- Keeps four air hoses of 4 mm from touching a fast hollow shaft in a robot joint.
- Datum: the reducer's output face; depths run into the reducer.
- Fast shaft: bore Ø21, from 1 mm deep, up to 3,300 rpm. It carries a pulley whose screw heads end 68.5 mm deep.
- Output disc: hole Ø26.1, turns slowly, ±270°.
- Output shaft, bolted on that face: recess Ø30 × 2.15 mm, then a bore of Ø19. The part turns with it.
- The hoses twist and slide a little inside.
- Grease traces, no load but the hoses.
- Yearly need: 3,000.

The hoses rub on this part and a shaft spins closely round it, so it should be smooth, slippery and thin. Acetal suits that, and 3,000 a year carries a simple mould.

A 2 mm flange of Ø29.8 lies in the output shaft's recess and rests on the disc round its Ø26.1 hole. It is held without screws, and 0.15 mm of play lets the shaft seat on metal.

The tube starts at Ø20.2, 0.4 mm clear of the spinning bore, and ends 71 mm deep, 2.5 mm past the pulley's screw heads. Outside and bore both taper by 0.6° toward the free end, so the core draws out at the flange and the wall stays near 1.4 mm. The bore narrows from 17.4 to 15.9 mm; four hoses bundle to 9.7 mm. Both mouths are flared for the hoses, and a 1.2 mm fillet joins tube and flange.

The part in OpenSCAD (millimetres):

```openscad
// Axis 4 sleeve.

$fn = 96;

MOULD_FILLET = 1.2;  // in the inside corners of the mouldings
ELBOW_FRONT = -124;
LEAST_DRAFT = tan(0.6);

HOLLOW20_HEIGHT = 19;  // of the output face
GEAR4_OUTPUT = ELBOW_FRONT - HOLLOW20_HEIGHT;
SLEEVE4_D = 20.2;
SLEEVE4_BORE = 17.4;
SLEEVE4_END = -72;
SLEEVE4_FLANGE = [30, 2];

// A moulded tube with draft; flange is [diameter, top]. It has a lead-in for the hoses at both ends.
module sleeve_profile(flange, tube, bore, length) {
    tip = tube / 2 - LEAST_DRAFT * (length - flange[1]);
    narrow = bore / 2 - LEAST_DRAFT * length;

    offset(r = -MOULD_FILLET) offset(delta = MOULD_FILLET)
        polygon([
            [flange[0] / 2, 0],
            [flange[0] / 2 - 0.1, flange[1]],
            [tube / 2, flange[1]],
            [tip, length],
            [narrow + 0.3, length],
            [narrow, length - 1],
            [bore / 2, 1],
            [bore / 2 + 0.3, 0]
        ]);
}

// The flange lies between the shaft and the reducer's output; its outer face is z = 0.
module axis4_sleeve() {
    thick = SLEEVE4_FLANGE[1];
    rotate_extrude()
        sleeve_profile([SLEEVE4_FLANGE[0] - 0.2, thick], SLEEVE4_D, SLEEVE4_BORE,
                       SLEEVE4_END - GEAR4_OUTPUT + thick);
}

axis4_sleeve();
```
